A glass code disc has to turn with a servomotor's shaft, under a fixed optical sensor. The part to design joins the two. Heights count from the shaft's 12 mm shoulder.

1. Shaft end: a stub of 7.98 mm, 5 long, with an M3 thread 7 deep in its end.
2. Disc: 26 mm across, 11.6 bore, 1 thick, with its track at radius 10.7. It is shifted until the track runs true, then glued.
3. The sensor's face is at 13.1 and must be 1.7 from the disc's top.
4. Nothing may stand above the disc.
5. Up to 1.7 high, the part turns in a 14 mm hole.
6. Speed is up to 5,000 rpm, at about 100 °C.
7. 30,000 a year.

The sensor's gap sets the disc's top at 13.1 - 1.7 = 11.4 mm, so its seat lies at 10.4. Height and squareness both come from the shaft's shoulder. The hub therefore seats there, and its socket is 5.5 deep so that the 5 mm stub can't hold it off.

One M3 x 8 screw through a 2 mm web clamps it. The head lies in a 6.5 mm counterbore and ends at 10.5, below the disc's top.

The body is 12 mm, like the shoulder, and clears the 14 mm hole by 1 mm all round. Under the disc it widens to 18 mm, which gives the glue a ring nearly 3 mm wide. The neck inside the disc is 11.4 mm. That leaves 0.1 mm each way for centring the track.

It is turned from 6061, which is light and machines cleanly. The disc's seat is cut second, with the body held in a collet, so that it runs true.

The part in CadQuery (millimetres):

```python
"""Encoder hub."""

import math
import cadquery as cq

CLEAR = {3: 3.4, 4: 4.3, 5: 5.5, 6: 6.6, 8: 9}  # ISO 273
EDGE, LEAD = 0.3, 0.5  # broken edge, room past the stub's end
HOUSING_H = 102
STUB_D = 8
STUB_Z = 110
STUB_L = 5
STUD_TOP = 22
ENCODER_HUB_D = 12
ENCODER_WEB = 2
ENCODER_CBORE = 6.5
ENCODER_SCREW = 3
DISC_BORE = 11.6
DISC_T = 1
DISC_PLAY = 0.2
DISC_SEAT_D, DISC_SEAT_T = 18, 2
SENSOR = (5, 5, 0.9)
SENSOR_GAP = 1.7


def broken(points):
    """A contour of (diameter, z) points; a third number chamfers that corner."""
    out = []
    for k, (d, z, *size) in enumerate(points):
        if not size:
            out.append((d, z))
            continue
        for d2, z2, *_ in (points[k - 1], points[(k + 1) % len(points)]):
            part = size[0] / math.hypot((d2 - d) / 2, z2 - z)
            out.append((d + (d2 - d) * part, z + (z2 - z) * part))
    return out


def section(points):
    """Half the section of a round piece."""
    return cq.Workplane("XZ").polyline([(d / 2, z) for d, z in broken(points)]).close()


ENCODER_HUB_H = HOUSING_H + STUD_TOP - SENSOR[2] - SENSOR_GAP - STUB_Z
DISC_Z, ENCODER_SOCKET_H = ENCODER_HUB_H - DISC_T, STUB_L + LEAD
ENCODER_SCREW_Z = ENCODER_SOCKET_H + ENCODER_WEB
ENCODER_HUB = [
    (STUB_D, 0, EDGE), (ENCODER_HUB_D, 0, EDGE), (ENCODER_HUB_D, DISC_Z - DISC_SEAT_T), (DISC_SEAT_D, DISC_Z - DISC_SEAT_T, EDGE), (DISC_SEAT_D, DISC_Z, EDGE),
    (DISC_BORE - DISC_PLAY, DISC_Z), (DISC_BORE - DISC_PLAY, ENCODER_HUB_H, EDGE), (ENCODER_CBORE, ENCODER_HUB_H), (ENCODER_CBORE, ENCODER_SCREW_Z),
    (CLEAR[ENCODER_SCREW], ENCODER_SCREW_Z), (CLEAR[ENCODER_SCREW], ENCODER_SOCKET_H), (STUB_D, ENCODER_SOCKET_H)]

hub = section(ENCODER_HUB).revolve(360, (0, 0, 0), (0, 1, 0))

result = hub
```
